Where the 8 mm power cable of a robot motor leaves its die-cast outlet cover, splash and oil must stay out and the cable must not chafe. The opening is a tunnel, 4.3 mm long at the foot and 4.7 mm at the top. It is 11.4 mm wide with a round head about the cable's axis, its sides lean out by 2 degrees towards the foot, and a flat rubber gasket closes it 6 mm below the axis. A metal flange, 18 x 11.8 mm, stands 5.8 mm behind the tunnel's outer end; it is crimped on the cable and takes all pull and twist. The cover is lowered over the cable from above. Plan for 4,000 a year.

The seal has to fill an arch on the outside and grip a round cable inside, so it is moulded in NBR, which stands oil.

Its body has the tunnel's shape but is 0.4 mm wider, and its bore is 7.2 mm for the 8 mm cable. The closing cover therefore squeezes it on both surfaces. The flat foot rests on the gasket, and the leaning sides let the cover slide down over it.

A lip 1 mm thick and 15.4 mm wide lies in the space between the cover's wall and the metal flange, so the grommet cannot creep out along the cable. In front, a cone reaches 2.5 mm out of the tunnel and thins to 1.2 mm of rubber. The cable bends against this soft end and not against the edge of the casting.

The part in CadQuery (millimetres):

```python
"""Grommet. Drawn 0.2 into the cover and by its grip into the cable; its lip lies between the cover's wall and the metal flange on the cable.

x runs into the cover, and the tunnel's outer end lies at x = 49; z = 0 is the top of the flat gasket, and the cable's axis lies at z = 6.
"""

import math
import cadquery as cq

OUTLET_AT = 51.5
OUTLET_H = 14.1
SNOUT_L = 2.5
POWER_CABLE_D = 8
CABLE_RISE = 6
DRAFT = 0.6
OUTLET_WALL = 1.8
OUTLET_DRAFT = 2
GROMMET_W, GROMMET_LIP, GROMMET_NOSE, GROMMET_GRIP = 11.4, 1, 2.5, 0.4


def lean(height, angle=DRAFT):
    return height * math.tan(math.radians(angle))


SNOUT_AT = OUTLET_AT - SNOUT_L
GROMMET_END = OUTLET_AT + OUTLET_WALL + lean(OUTLET_H, OUTLET_DRAFT)


def arch(width, x, foot=0):
    """A round-headed opening about the cable, across the motor at x; its sides lean with the cover's draft."""
    spread = width / 2 + lean(CABLE_RISE, OUTLET_DRAFT)
    return (
        cq.Workplane("YZ", origin=(x, 0, 0))
        .moveTo(-width / 2, CABLE_RISE)
        .lineTo(-spread, foot)
        .lineTo(spread, foot)
        .lineTo(width / 2, CABLE_RISE)
        .threePointArc((0, CABLE_RISE + width / 2), (-width / 2, CABLE_RISE))
        .close()
    )


lip_height = CABLE_RISE + GROMMET_W / 2 - 0.6
lip = (
    cq.Workplane("YZ", origin=(GROMMET_END, 0, 0))
    .center(0, lip_height / 2)
    .rect(GROMMET_W + 4, lip_height)
    .extrude(GROMMET_LIP)
)
nose = (
    cq.Workplane("XY", origin=(SNOUT_AT, 0, CABLE_RISE))
    .polyline([
        (0, 0),
        (0, GROMMET_W / 2),
        (-GROMMET_NOSE, POWER_CABLE_D / 2 + 0.8),
        (-GROMMET_NOSE, 0),
    ])
    .close()
    .revolve(360, (0, 0), (1, 0))
)
bore = (
    cq.Workplane("YZ", origin=(SNOUT_AT, 0, CABLE_RISE))
    .circle(POWER_CABLE_D / 2 - GROMMET_GRIP)
    .extrude(15, both=True)
)

grommet = (
    arch(GROMMET_W + 0.4, SNOUT_AT)
    .extrude(GROMMET_END - SNOUT_AT)
    .union(lip)
    .union(nose)
    .cut(bore)
)

result = grommet
```
